Design the piece that joins a bought propeller to a bought drone motor, for rotors that turn anticlockwise as seen from the propeller's nut. The motor's flat top has a centring spigot 6 mm wide and 2 mm high and three M2.5 threads, 5 mm deep, on a 14 mm circle; the propeller's hub is 21 mm wide and 12 mm high with an 8 mm bore, and is held by a 1.6 mm washer and an M8 × 1 nut with 10 mm of thread, drawn up to 3 N m. The rotor pulls with up to 25 N at the drone's 3 g limit, against a drag of up to 0.5 N m, outdoors; 80 are needed a year.

Everything that centres the propeller lies on one axis, so the piece is turned from 6061-T6 bar, with register bore, flange and stud in line.

The flange is 21 mm wide, like the hub, and 9 mm high. Three 5 mm pockets sink the M2.5 heads below the hub's seat and leave 4 mm under them; an 8 mm screw then reaches 4 mm into the motor.

The stud stays plain and 8 mm thick for its first 9 mm, to centre the hub. A round-bottomed relief of 6.6 mm follows, then the thread, which starts just inside the hub so that the nut can always clamp. The nut gets 8.4 mm of stud.

At 3 N m the nut pulls with about 3 / (0.2 × 0.008) = 1,900 N, or 55 MPa in the relief. The thread is right-handed, so drag tightens the nut.

The part in CadQuery (millimetres):

```python
"""Propeller adapter."""

import cadquery as cq

SPIGOT_D = 6
ADAPTER_D, ADAPTER_H, PILOT_H = 21, 9, 9
STUD_D, STUD_TOP, RELIEF_D, RELIEF_W = 8, 31, 6.6, 2  # M8 x 1, with a round-bottomed relief; the nut is drawn up to 3 N m
ADAPTER_PCD, ADAPTER_SEAT, ADAPTER_POCKET, ADAPTER_HOLE, REGISTER_H = 14, 4, 5, 2.9, 3.5

r, stud = ADAPTER_D / 2, STUD_D / 2
adapter = (
    cq.Workplane("XZ")
    .polyline([(0, REGISTER_H), (SPIGOT_D / 2, REGISTER_H), (SPIGOT_D / 2, 0.3), (SPIGOT_D / 2 + 0.3, 0), (r, 0), (r, ADAPTER_H - 0.3), (r - 0.3, ADAPTER_H),
               (stud, ADAPTER_H), (stud, STUD_TOP - 0.7), (stud - 0.7, STUD_TOP), (0, STUD_TOP)])
    .close()
    .revolve(360, (0, 0, 0), (0, 1, 0))
)
relief = (
    cq.Workplane("XZ")
    .moveTo(RELIEF_D / 2 + RELIEF_W / 2, ADAPTER_H + PILOT_H + RELIEF_W / 2)
    .circle(RELIEF_W / 2)  # below it the plain stud centres the propeller
    .revolve(360, (0, 0, 0), (0, 1, 0))
)
adapter = (
    adapter.cut(relief)
    .copyWorkplane(cq.Workplane("XY", origin=(0, 0, ADAPTER_H)))
    .polarArray(ADAPTER_PCD / 2, 0, 360, 3)
    .cboreHole(ADAPTER_HOLE, ADAPTER_POCKET, ADAPTER_H - ADAPTER_SEAT)
)

result = adapter
```
